- Drives an elastic flat belt, 56 mm wide and 0.9 thick, that carries medicine sachets. There are two per machine, so 6,000 a year.
- The shaft is 8 mm steel, knurled from 33 to 38 mm on each side of the middle. It passes 0.18 N m, at most 0.45.
- Beside it, left and right, stand arms at 39.5 mm from the middle in one of its two places, and cheeks at 42.8 in the other.
- The belt's far roller is 12 mm across, with its axis 143 mm away.
- In one of the two places a motor of 20 mm diameter lies inside the belt loop. Its axis is 24.4 mm from this roller's, toward the far one, and 0.8 mm off the line between them. The belt must not touch it.
- The belt has no side guides and must stay in the middle, in both directions.
- About 60 mm/s, indoors and dry.

The motor inside the loop sets the diameter. At 26 mm, the belt's inner side is still 11.8 mm from the centre line where the motor lies. Less 0.8 of offset and 10 of radius, that leaves 1 mm. At 24 mm only 0.2 would remain.

Nothing guides the belt sideways, so the roller is crowned. The middle 30 mm are cylindrical, and each end falls by 0.2 mm in radius over 24 mm.

That small, exact shape on a thick solid body speaks for turning from acetal bar; a moulding this thick would sink by more than the crown.

The length is 78 mm, which leaves 0.5 to each arm in the tighter place and covers both knurls. The bore is reamed to 7.9 mm and pressed on the 8 mm shaft, where the knurls bite and take the torque.

The outer edges are chamfered by 0.4 mm.

CAD program (CadQuery, mm):

```python
"""Inlet roller."""

import cadquery as cq

ROLLER_W = 78
CROWN, CROWN_L = 0.2, 24  # a roller's ends fall by so much, over that length, to keep its belt in the middle
READING_BORE = 7.9
INLET_D = 26


def turned(profile):
    """A half section in (radius, Z), revolved about Z."""
    return cq.Workplane("XZ").polyline(profile).close().revolve(360, (0, 0), (0, 1))


def roller_end(d, crown=CROWN):
    """A roller's outline in (radius, Z), from its crown out to its end."""
    r, half = d / 2, ROLLER_W / 2
    last = r - crown
    return [(r, half - CROWN_L), (last, half - 0.4), (last - 0.4, half)]


end = roller_end(INLET_D)
bore = READING_BORE

half = end + [(bore / 2, ROLLER_W / 2)]
result = turned([(x, -z) for x, z in reversed(half)] + half)
```
